A motor's front bearing sits in a flange that is open to the front. This cap keeps the bearing in and most of the dirt out. z runs rearwards from the mounting face.
- Flange recess: 66.8 mm across, floor at z = 4.5, with M3 threads on a 57 mm circle at 0, 120 and 240°. The 47 mm bearing seat opens in that floor.
- Bearing: front face at z = 5.5. A shim of about 0.2 mm lies on its outer ring, which reaches in to 20.4 mm radius; the inner ring turns.
- A circlip turns with the shaft, out to 13.5 mm radius and forward to z = 4.3.
- The shaft is 20 mm thick from z = -2.5 rearwards.
- Nothing may pass z = -3, where the machine begins.
- Forward thrust: 207 N. Yearly need: 20,000.

A flat 2 mm disc on the recess floor would leave the circlip no room, so the middle is raised into a dome. Its lid runs from z = -2.5 to 0. That clears the circlip by 4.3 mm and stays 0.5 mm behind the machine's face.

The shape is round, shallow and open to the rear, which suits a die casting in A380. It is turned from the rear only: the brim's seat, the shaft hole and a 46.9 mm spigot that enters the bearing's own seat. The spigot ends at z = 5.3, where the shim fills what is left, and is cast hollow to 20.8 mm radius so that it presses on the outer ring alone.

The hole is 20.6 mm, a gap of 0.3 mm round the shaft and 2.5 mm long. It slows dirt but does not seal. The brim is 65 mm across and 2 mm thick. Its three 3.4 mm holes take M3 screws, at 69 N each.

The model, in FreeCAD:

```python
"""Bearing retainer."""

import math
import FreeCAD as App
import Part
from FreeCAD import Vector

STOCK = 0.5  # on each machined face
CLEAR = {2: 2.4, 3: 3.4, 4: 4.5}
FRONT_BEARING = (20, 47, 14, 28.6)  # 6204
FRONT_BEARING_Z = 5.5
SHIM = (46.9, 37, 0.2)  # DIN 988: outside, inside, thickness
RECESS = (32.9, 4.5)  # in the flange: radius as cast (33.4 once turned) and finished floor
RETAINER_D = 65
RETAINER_CIRCLE = 57
BRIM_Z = 2.5
DOME = (24.5, -2.5, 2.5)  # radius, face, edge radius
DOME_HOLE = 20.6
DOME_ROOM = (20.8, 0)  # radius and floor
RETAINER_PLAY = 0.05
SHIM_Z = FRONT_BEARING_Z - SHIM[2]


def polar(r, angle):
    return r * math.cos(math.radians(angle)), r * math.sin(math.radians(angle))


RETAINER_HOLES = [polar(RETAINER_CIRCLE / 2, a) for a in range(0, 360, 120)]


def section(points):
    """Half a round piece's section, through (radius, z) or (radius, z, corner radius)."""
    corners = [Vector(p[0], 0, p[1]) for p in points]
    nodes = []
    for i, p in enumerate(points):
        corner = corners[i]
        if len(p) == 2:
            nodes.append([corner])
            continue
        r = p[2]
        before = (corners[i - 1] - corner).normalize()
        after = (corners[(i + 1) % len(corners)] - corner).normalize()
        half = before.getAngle(after) / 2
        length = r / math.tan(half)
        middle = (before + after).normalize() * (r / math.sin(half) - r)
        nodes.append([corner + before * length, corner + middle, corner + after * length])
    edges = []
    for i, node in enumerate(nodes):
        edges.append(Part.LineSegment(nodes[i - 1][-1], node[0]).toShape())
        if len(node) == 3:
            edges.append(Part.Arc(*node).toShape())
    return Part.Face(Part.Wire(edges))


def revolved(points):
    return section(points).revolve(Vector(0, 0, 0), Vector(0, 0, 1), 360)


def retainer_casting():
    dome_r, face, edge = DOME
    room_r, room_z = DOME_ROOM
    hole_r, spigot_r = DOME_HOLE / 2 - STOCK, FRONT_BEARING[1] / 2 + STOCK
    brim, end = RECESS[1] + STOCK, SHIM_Z + STOCK
    return revolved([(hole_r - 0.2, face), (dome_r - 0.5, face, edge), (dome_r, BRIM_Z, 0.8), (RETAINER_D / 2 - 0.15, BRIM_Z),
                     (RETAINER_D / 2, brim), (spigot_r + 0.1, brim), (spigot_r, end),
                     (room_r, end), (room_r - 0.5, room_z, 1.5), (hole_r, room_z)])


RETAINER_R = FRONT_BEARING[1] / 2 - RETAINER_PLAY
RETAINER_SPIGOT = [(DOME_ROOM[0] - 1, SHIM_Z), (RETAINER_R - 0.3, SHIM_Z), (RETAINER_R, SHIM_Z - 0.3),
                   (RETAINER_R, RECESS[1]), (RETAINER_D / 2 + 1, RECESS[1])]

retainer = retainer_casting()
retainer = retainer.cut(revolved([*RETAINER_SPIGOT, (RETAINER_SPIGOT[-1][0], 8), (RETAINER_SPIGOT[0][0], 8)]))
retainer = retainer.cut(Part.makeCylinder(DOME_HOLE / 2, 20, Vector(0, 0, -10)))
for x, y in RETAINER_HOLES:
    retainer = retainer.cut(Part.makeCylinder(CLEAR[3] / 2, 20, Vector(x, y, -10)))

result = retainer.removeSplitter()
Part.show(result)
```
